- Holds two decks of a mobile robot apart at the front, where a laser scanner looks out between them.
- Lower deck's top face: z = 0. Upper deck's underside: z = 40 mm.
- Both decks are 4 mm thick with a 6.6 mm hole on the post's axis. M6 x 16 screws come from below and from above.
- A cover plate is lowered over the fitted post. Its hole is 21 mm.
- The scanner's axis is 184 mm away. One post may hide no more than 7 degrees of its view.
- Worst load: 400 N downward on one post, with small side loads when the robot brakes.
- Indoor air, damp at times with disinfectant.
- Quantity: 1,000 a year.

The cover's 21 mm hole sets the upper limit on width; the view alone would allow about 22.5 mm. At 184 mm a 20 mm post hides 2 x atan(10/184) = 6.2 degrees, inside the 7 allowed, and it still passes the cover's hole after coating.

Round bar hides the same angle whichever way the post is turned, and it needs only cutting to 40 mm, facing and tapping. Free-cutting steel makes that quick. Powder coating protects it.

Each end has an M6 thread 15 mm deep. The screws reach in 12 mm, and 10 mm of solid bar is left between the threads. With the 0.5 mm chamfer the seat is 19 mm across, or about 250 mm² around the deck's hole, so 400 N presses with 1.6 MPa. The broad seat also keeps so short a post upright under side loads.

The model, in CadQuery:

```python
"""Slot post."""

import cadquery as cq

deck_z = 213
deck_t = 4
deck_top = deck_z + deck_t
upper_z = 257
post_thread = 15
slot_post_d = 20

height = upper_z - deck_top

result = (
    cq.Workplane("XY")
    .circle(slot_post_d / 2)
    .extrude(height)
    .edges("%CIRCLE")
    .chamfer(0.5)
    .faces("<Z")
    .workplane()
    .hole(6, post_thread)
    .faces(">Z")
    .workplane()
    .hole(6, post_thread)
)
```
